Each end of a robot's outside cable loop needs a fitting that joins a corrugated conduit, 40 mm across with a 5 mm pitch, to a flat machined face 90 mm in diameter. Round the face's centre are a 40 mm opening for the wires and four M4 threads on a 76 mm circle; a slit rubber seal lies inside the fitting, with a collar 48 mm across and 2 mm thick on the face and a 41 mm body that ends 22 mm above it, where the conduit begins. The loop flexes with every move, dust must stay out, and the fleet takes 1,200 fittings a year.

Everything here is round except the screw holes, so the fitting is turned from 6061-T6 bar and drilled.

A flange 88 mm across and 4 mm thick fits the machined face and gives the M4 heads 2.5 mm of edge. Underneath, a recess 50 mm wide and 1.6 mm deep squeezes the seal's 2 mm collar by a fifth, so one piece of rubber seals the face and the wires. The bore of 40.4 mm also grips the seal's 41 mm body.

The sleeve is 34 mm long, which leaves 12 mm for the conduit above the seal. Near its mouth a barb narrows the bore to 38.4 mm and drops into a corrugation. A short cone outside the barb leads the conduit in. The sleeve's wall is about 5 mm, thickened to 58 mm outside diameter next to the flange. How hard the barb holds needs a pull test. Outer edges are broken, since fitters handle it.

The part in build123d (millimetres):

```python
"""Conduit flange."""

import math
from typing import NamedTuple
from build123d import *

X, Y, Z = Vector(1, 0, 0), Vector(0, 1, 0), Vector(0, 0, 1)
CUT = Mode.SUBTRACT


class Holes(NamedTuple):
    """Like holes at points of a face whose z points out of the metal."""
    face: Plane
    points: list
    d: float
    depth: float
    kind: str = "tap"  # tap, drill or ream
    through: bool = False


class Seat(NamedTuple):
    """Round machined recesses or spot faces, from their floor upward."""
    floor: Plane
    d: float
    height: float
    points: tuple = ((0, 0),)


class Flat(NamedTuple):
    """A milled face: all above it goes, over length (its x) by width."""
    floor: Plane
    length: float
    width: float
    height: float


class Pocket(NamedTuple):
    """A milled recess of any outline, from its floor upward."""
    floor: Plane
    sketch: Face
    height: float


class Groove(NamedTuple):
    """A ring groove in a face, from its floor upward; d is that of its middle."""
    floor: Plane
    d: float
    width: float
    height: float


class Gallery(NamedTuple):
    """A teardrop pocket, GALLERY_DEPTH deep, from its floor upward."""
    floor: Plane
    radius: float
    tip: tuple
    bore: float


def facing(at, way, along=None):
    """The plane at a point whose z points the given way."""
    return Plane(at, x_dir=along or (Y if abs(way.X) > 0.99 else X), z_dir=way)


def ring(circle, count, start=0):
    """Points evenly spaced on a bolt circle."""
    return [polar(circle / 2, start + 360 * k / count) for k in range(count)]


def polar(radius, angle):
    return radius * math.cos(math.radians(angle)), radius * math.sin(math.radians(angle))


def level(z):
    return Plane.XY.offset(z)


def clearance(face, points, screw, grip):
    return Holes(face, points, CLEAR[screw], grip, "drill", True)


PITCH = {3: 0.5, 4: 0.7, 5: 0.8, 6: 1, 8: 1.25, 10: 1.5, 12: 1.75}
TAP_DRILL = {3: 2.5, 4: 3.3, 5: 4.2, 6: 5, 8: 6.8, 10: 8.5, 12: 10.2}
CLEAR = {3: 3.4, 4: 4.5, 5: 5.5, 6: 6.6, 8: 9, 10: 11, 12: 13.5}
RUN_OUT = 2.5  # pitches drilled past a blind thread
POINT = 0.3  # length of a drill's point, in diameters
LEAD = 0.5  # lead-in chamfer
EDGE_BREAK = 0.25  # on cut edges that a hand meets
GALLERY_DEPTH = 1.6  # here the depth of the recess for the seal's collar
GALLERY_TIP_R = 9
PORT_POINTS = ring(76, 4, 45)
CONDUIT_D = 40
FITTING_D = 88
FITTING_T = 4
FITTING_LENGTH = 34
BARB = 0.8
CONDUIT_SEAL_COLLAR = 48


def outline(points):
    """A closed sketch through points; a third number rounds that corner."""
    with BuildSketch() as sketch:
        Polygon(*[p[:2] for p in points], align=None)
        for u, v, radius in (p for p in points if len(p) == 3):
            fillet(sketch.vertices().sort_by_distance((u, v, 0))[0], radius)
    return sketch.face()


def oblong(length, width, radius=0, at=(0, 0)):
    corners = [(at[0] + a * length / 2, at[1] + b * width / 2) for a, b in ((-1, -1), (1, -1), (1, 1), (-1, 1))]
    return outline([(*p, radius) if radius else p for p in corners])


def disc(radius, at=(0, 0)):
    return Face(Wire.make_circle(radius, Plane((*at, 0))))


def arcs(points):
    """A closed sketch of arcs: end, middle, end, middle...; no middle gives a straight line."""
    spans = zip(points[::2], points[1::2], points[2::2] + points[:1])
    return Face(Wire([Edge.make_line(a, b) if middle is None else Edge.make_three_point_arc(a, middle, b) for a, middle, b in spans]))


def teardrop(radius, tip, tip_radius):
    """Two circles joined by their tangents, the first on the origin."""
    tip = Vector(tip)
    way = tip.normalized()
    left, right = (way.rotate(Axis.Z, s * math.degrees(math.acos((radius - tip_radius) / tip.length))) for s in (1, -1))
    return arcs([left * radius, -way * radius, right * radius, None,
                 tip + right * tip_radius, tip + way * tip_radius, tip + left * tip_radius, None])


def turned(plane, profile, mode=Mode.ADD):
    """Revolves a profile of (radius, height) about the plane's z."""
    section = Plane(plane.origin, x_dir=plane.x_dir, z_dir=-plane.y_dir)
    return revolve(section * outline(profile), Axis(plane.origin, plane.z_dir), mode=mode)


def raised(plane, sketch, low, high, mode=Mode.ADD):
    return extrude(plane.offset(low) * sketch, high - low, dir=plane.z_dir, mode=mode)


def machine(*features):
    """Cuts flats, seats, grooves, pockets, galleries and holes out of the piece in hand."""
    cuts = []
    for f in features:
        with BuildPart(mode=Mode.PRIVATE) as tool:
            if isinstance(f, Flat):
                raised(Plane.XY, oblong(f.length, f.width, max(min(f.length, f.width, 20) / 2 - 1, 1)), 0, f.height)
            elif isinstance(f, Seat):
                raised(Plane.XY, disc(f.d / 2), 0, f.height)
            elif isinstance(f, Groove):
                raised(Plane.XY, disc((f.d + f.width) / 2) - disc((f.d - f.width) / 2), 0, f.height)
            elif isinstance(f, Pocket):
                raised(Plane.XY, f.sketch, 0, f.height)
            elif isinstance(f, Gallery):
                raised(Plane.XY, teardrop(f.radius, f.tip, GALLERY_TIP_R), 0, GALLERY_DEPTH)
            else:
                turned(Plane.XY, hole_profile(f))
        cuts += [f[0].location * Pos(*p) * tool.part.solid() for p in getattr(f, "points", [(0, 0)])]
    add(cuts, mode=CUT)


def drilled(holes):
    """Diameter and full depth of the drill that goes first."""
    if holes.kind == "tap":
        return TAP_DRILL[holes.d], holes.depth + RUN_OUT * PITCH[holes.d]
    return (round(holes.d - (0.2 if holes.d <= 13 else 0.5), 1), holes.depth + 1) if holes.kind == "ream" else (holes.d, holes.depth)


def hole_profile(holes):
    d, depth = drilled(holes)
    mouth = [(0, 1), (holes.d / 2, 1), (holes.d / 2, -holes.depth)]
    if holes.through:
        return mouth + [(0, -holes.depth)]
    core = [(d / 2, -holes.depth), (d / 2, -depth)] if d < holes.d else []
    return mouth + core + [(0, -depth - POINT * d)]


def lathe_work(profile, belled=False):
    """Outside and bore, each from the bottom up; a belled bore has radii in place of its two chamfers."""
    outside, bore = profile
    if belled:
        low, high = ((r, z, mouth - r) for (mouth, z), (r, _) in (bore[:2], bore[:-3:-1]))
        bore = [low, *bore[2:-2], high]
    turned(facing((0, 0, 0), Z, -X), outside + bore[::-1])


def steps(low, *lands, lead=LEAD):
    """A stepped profile from low up through (diameter, top) lands, chamfered at both ends; a bore's lead is negative."""
    points = []
    for d, top in lands:
        points += [(d / 2, low), (d / 2, top)]
        low = top
    (r0, z0), (r1, z1) = points[0], points[-1]
    return [(r0 - lead, z0), (r0, z0 + abs(lead)), *points[1:-1], (r1, z1 - abs(lead)), (r1 - lead, z1)]


def broken(profile, *corners):
    """A stepped profile with a chamfer on the top edges of these (diameter, top) lands."""
    return [point for r, z in profile for point in ([(r, z - EDGE_BREAK), (r - EDGE_BREAK, z)] if (2 * r, z) in corners else [(r, z)])]


FITTING_LANDS = [(FITTING_D, FITTING_T), (58, 12)]
CONDUIT_FLANGE = (broken(steps(0, *FITTING_LANDS, (51, FITTING_LENGTH), lead=1), *FITTING_LANDS),
                  [(CONDUIT_SEAL_COLLAR / 2 + 1, z) for z in (0, GALLERY_DEPTH)]
                  + [(CONDUIT_D / 2 + r, z) for r, z in ((1.2, GALLERY_DEPTH), (0.2, GALLERY_DEPTH + 2), (0.2, FITTING_LENGTH - 2.5), (-BARB, FITTING_LENGTH - 2.5),
                                                         (-BARB, FITTING_LENGTH - 2), (0.4, FITTING_LENGTH))])
FITTING_HOLES = clearance(level(FITTING_T), PORT_POINTS, 4, FITTING_T)

with BuildPart() as part:
    lathe_work(CONDUIT_FLANGE)
    machine(FITTING_HOLES)

result = part.part
```
